We need the lid that closes a floating lure's air chamber, 50,000 a year. It must seal for good and be painted over.

Measure from the nose tip on the axis, x aft, z up, in mm. The lower shell is ABS with its rim at z 2.6. Inside the rim runs a step, 0.6 in from the skin and 0.8 deep, from x 2.85 to 84.15; its land is 0.9 wide along the sides. Both share a round skin: radius 2.4 at x 1.3, 9.8 at 15, 12.5 at 36, 8.9 at 66, 3 at 86.

A 0.5 thick metal tab lies on the lid's back, on a flat through x 19, z 10.6 that rises 12 degrees toward the tail. A 1.7 × 6 tapping screw holds it, square to the flat. The lid must keep down a loose 9 mm ball at x 68, z −1.9.

To weld to an ABS shell the lid should be ABS too. I mould it with a 1.5 mm wall and join it ultrasonically, which needs no gasket.

A tongue reaches 0.7 mm into the step, with 0.1 mm of play a side and 0.25 mm at each end, for shells that shrink unequally. Its lower edge is tapered to lead in. Below it a ridge 0.5 mm wide and 0.4 mm high meets the land first: the tongue stops 0.1 mm above the land, so 0.3 mm of ridge has to melt.

The screw gets a blind boss 3.6 mm across with 1.2 mm of plastic under the pilot, so its hole cannot leak. The screw leans 12 degrees, so I draw the whole lid from its mould at that angle. The pilot then needs no slide. A 0.9 mm rib reaches down to 0.15 mm from the ball and keeps it in place.

CAD program (FreeCAD, mm):

```python
"""Back shell."""

import math

import FreeCAD as App
import Part
from FreeCAD import Vector

LENGTH, BODY_D = 86, 25
NOSE_L = 1.3  # where the round skin starts
PROFILE = [(NOSE_L, 2.4), (7, 6.3), (15, 9.8), (25, 11.8), (36, BODY_D / 2), (51, 11.4), (66, 8.9), (LENGTH, 3)]  # x, radius
TAIL_R = 1
WALL = 1.5
DRAFT = 1
BACK_FLAT, BACK_SLOPE = 10.6, 12  # the flat under the back tab, at its screw; the back shell is drawn from its mould square to this
RIB_T = 0.9
RIB_DRAFT = 0.5
ROOT_R = 0.3
BOSS_FLOOR = 1.2
SEAM_Z, SEAM_CORNER = 2.6, 2.2
SEAM_ENDS = (2.4, 84.6)
LIP, STEP_H, STEP_PLAY, LEAD_IN = 0.6, 0.8, 0.1, 0.15  # step joint; its play takes up the melt
RIDGE_AT, RIDGE_W, RIDGE_TOP, RIDGE_H = 1.15, 0.5, 0.06, 0.4  # energy director on the tongue
BALL_D, BALL_X, BALL_Z, BALL_PLAY = 9, 68, -1.9, 0.15
TAB_SCREW = (1.7, 6)  # diameter, length
PILOT = 0.8
PILOT_SPARE = 0.6
BOSS = 2.1
COLLAR_T = 0.5
BACK_SCREW_X = 19

X_AXIS, Y_AXIS, Z_AXIS = Vector(1, 0, 0), Vector(0, 1, 0), Vector(0, 0, 1)

BACK_SEAT = App.Placement(Vector(BACK_SCREW_X, 0, BACK_FLAT), App.Rotation(Y_AXIS, -BACK_SLOPE))
PULL = BACK_SEAT.Rotation.multVec(Z_AXIS)
BACK_HEAD = BACK_SEAT.Base + PULL * COLLAR_T


def spline(points):
    curve = Part.BSplineCurve()
    curve.interpolate(points)
    return curve.toShape()


def param_at(edge, share):
    """The parameter at that share of an edge's length."""
    return edge.Curve.parameterAtDistance(share * edge.Length, edge.FirstParameter)


SKIN = spline([Vector(x, r, 0) for x, r in PROFILE])


def corner(curve, x, radius, way):
    """The arc that rounds a curve into the upright line at x, and the place on the curve where it starts; way points along X into the area."""
    low, high = curve.FirstParameter, curve.LastParameter
    for _ in range(50):
        at = (low + high) / 2
        start = curve.valueAt(at)
        centre = start + curve.tangentAt(at).cross(Vector(0, 0, radius))
        if centre.x < x + way * radius:
            low = at
        else:
            high = at
    end = Vector(x, centre.y, 0)
    middle = centre + ((start - centre) + (end - centre)).normalize() * radius
    return at, Part.Arc(start, middle, end).toShape()


def end_point(edge):
    return edge.valueAt(edge.LastParameter)


def body_outline():
    """Half the body's section."""
    tail_at, tail = corner(SKIN, LENGTH, TAIL_R, -1)
    lines = Part.makePolygon([
        end_point(tail),
        Vector(LENGTH, 0, 0),
        Vector(NOSE_L, 0, 0),
        SKIN.valueAt(SKIN.FirstParameter),
    ])
    return Part.Wire([SKIN.Curve.toShape(SKIN.FirstParameter, tail_at), tail] + lines.Edges)


def inside(curve, inset):
    """Points along a curve that is moved toward the axis by inset."""
    places = [param_at(curve, k / 24) for k in range(25)]
    return [curve.valueAt(u) + curve.tangentAt(u).cross(Vector(0, 0, inset)) for u in places]


def seam_outline(inset, z):
    """The seam's edge in plan between its two ends, moved inward by inset and laid at height z."""
    points = [SKIN.valueAt(param_at(SKIN, k / 72)) for k in range(1, 72)]
    edge = spline([Vector(p.x, math.sqrt(p.y**2 - SEAM_Z**2), 0) for p in points])
    wall = spline(inside(edge, inset))
    nose_at, nose = corner(wall, SEAM_ENDS[0] + inset, SEAM_CORNER - inset, 1)
    tail_at, tail = corner(wall, SEAM_ENDS[1] - inset, SEAM_CORNER - inset, -1)
    side = [nose, wall.Curve.toShape(nose_at, tail_at), tail]
    nose_end, tail_end = [
        Part.makeLine(p, Vector(p.x, -p.y, 0)) for p in (end_point(nose), end_point(tail))
    ]
    other = [e.mirror(Vector(0, 0, 0), Y_AXIS) for e in reversed(side)]
    seam = Part.Wire(side + [tail_end] + other + [nose_end])
    return seam.translated(Vector(0, 0, z))


def seam_loft(start, end):
    return Part.makeLoft([start, end], True, True)


def solid_body():
    body = Part.Face(body_outline()).revolve(Vector(0, 0, 0), X_AXIS, 360)
    above_seat = Part.makeBox(LENGTH, 2 * BODY_D, BODY_D, Vector(-LENGTH / 2, -BODY_D, 0))
    above_seat.Placement = BACK_SEAT
    return body.cut(above_seat)


def chamber(rim):
    """The air in a shell whose rim lies at that height: it follows the skin, and runs out straight to the seam, against the pull."""
    wall = inside(SKIN, WALL)
    lines = Part.makePolygon([wall[-1], Vector(wall[-1].x, 0, 0), Vector(wall[0].x, 0, 0), wall[0]])
    outline = Part.Wire([spline(wall)] + lines.Edges)
    air = Part.Face(outline).revolve(Vector(0, 0, 0), X_AXIS, 180)
    far = seam_outline(WALL + BODY_D * math.tan(math.radians(DRAFT)), rim).translated(PULL * BODY_D)
    return air.common(seam_loft(seam_outline(WALL, rim), far))


def screw_boss(head, screw):
    """The boss for a screw whose head bears at head."""
    d, length = screw
    height = length + BOSS_FLOOR
    r = BOSS * d / 2
    foot = head - PULL * (height + PILOT_SPARE)
    return Part.makeCone(r, r + height * math.tan(math.radians(RIB_DRAFT)), height, foot, PULL)


def screw_pilot(head, screw):
    """A cored hole for the screw's thread, which has its size halfway down."""
    d, length = screw
    depth = length + PILOT_SPARE
    lean = depth / 2 * math.tan(math.radians(RIB_DRAFT))
    r = PILOT * d / 2
    return Part.makeCone(r - lean, r + lean, depth, head - PULL * depth, PULL)


tongue = SEAM_Z - STEP_H + STEP_PLAY

# holds the ballast down
keeper_z = BALL_D / 2 + BALL_PLAY
keeper_root = RIB_T / 2 + BODY_D / 2 * math.tan(math.radians(RIB_DRAFT))
keeper_outline = Part.makePolygon([
    Vector(-RIB_T / 2, -BODY_D / 2, keeper_z),
    Vector(RIB_T / 2, -BODY_D / 2, keeper_z),
    Vector(keeper_root, -BODY_D / 2, keeper_z + BODY_D / 2),
    Vector(-keeper_root, -BODY_D / 2, keeper_z + BODY_D / 2),
    Vector(-RIB_T / 2, -BODY_D / 2, keeper_z),
])
keeper = Part.Face(keeper_outline).extrude(Vector(0, BODY_D, 0))
keeper.Placement = App.Placement(Vector(BALL_X, 0, BALL_Z), BACK_SEAT.Rotation)

air = chamber(tongue).cut(screw_boss(BACK_HEAD, TAB_SCREW)).cut(keeper)
roots = [
    e for e in air.Edges
    if not isinstance(e.Curve, Part.Line) and e.valueAt(param_at(e, 0.5)).z > 2 * SEAM_Z
]
air = air.makeFillet(ROOT_R, roots)

# the ridge stands as moulded; the weld melts it into the step's play
ridge_outer, ridge_inner = [
    seam_loft(
        seam_outline(RIDGE_AT + way * RIDGE_W / 2, tongue),
        seam_outline(RIDGE_AT + way * RIDGE_TOP / 2, tongue - RIDGE_H),
    )
    for way in (-1, 1)
]
ridge = ridge_outer.cut(ridge_inner)

above_seam = Part.makeBox(4 * LENGTH, 2 * BODY_D, BODY_D, Vector(-2 * LENGTH, -BODY_D, SEAM_Z))
step = seam_loft(
    seam_outline(LIP + STEP_PLAY, SEAM_Z),
    seam_outline(LIP + STEP_PLAY + LEAD_IN, tongue),
)
shell = solid_body().common(above_seam).fuse(step)
shell = shell.cut(air).cut(screw_pilot(BACK_HEAD, TAB_SCREW))
shell = shell.fuse(ridge).removeSplitter()

result = shell
Part.show(result)
```
